- The filler neck of a small oil font: takes a screwed cap and shows when the font is full.
- Heights from the font roof's upper face; the roof is 0.4 mm tinned steel with a 12.1 mm hole.
- Cap: M10 x 1 thread, on a spigot that reaches 6 mm below the cap's face.
- Washer on the cap: soft fibre, 13 mm outside, 9.5 mm bore, 1 mm thick, squeezed by 0.1 mm when shut. It must seal at any angle of the cap.
- Full level: about 5 mm below the roof, which leaves 15 ml of air over 67 ml of oil.
- Finger-tight only, opened at every fill. Must not leak or turn in the roof.
- Colza oil, warmed by up to 40 K.
- Quantity: 50,000 a year.

A thread, a flat seal face and a solderable body on one axis call for turning from bar in one set-up. Free-cutting brass does all three and does not rust in the thread.

The body is 12 mm across, a soldered fit in the roof's hole, and leaves 1 mm of wall outside the thread. That is thin, but the cap is only finger-tight. A flange 13 mm across and 0.8 mm thick rests on the roof. It matches the washer, and its flat face is the seal, so the cap may stop at any angle.

The collar is 6 mm long in all, so its foot hangs 5.2 mm below the roof. The user fills up to it. Warming by 40 K swells the oil by 67 x 0.0008 x 40, about 2 ml, well within the 15 ml of air.

A countersink of 0.2 mm starts the thread cleanly.

The model, in CadQuery:

```python
"""Collar."""

import cadquery as cq

FILLER_D = 13
THREAD_D = 10
COLLAR_D, COLLAR_L, FLANGE_T, COUNTERSINK = 12, 6, 0.8, 0.2  # its foot is the fill mark: 67 ml of oil under 15 of air

collar = (
    cq.Workplane("XY")
    .circle(FILLER_D / 2)
    .extrude(FLANGE_T)
    .faces("<Z")
    .workplane()
    .circle(COLLAR_D / 2)
    .extrude(COLLAR_L - FLANGE_T)
    .faces(">Z")
    .workplane()
    .cskHole(THREAD_D, THREAD_D + 2 * COUNTERSINK, 90)
)

result = collar
```
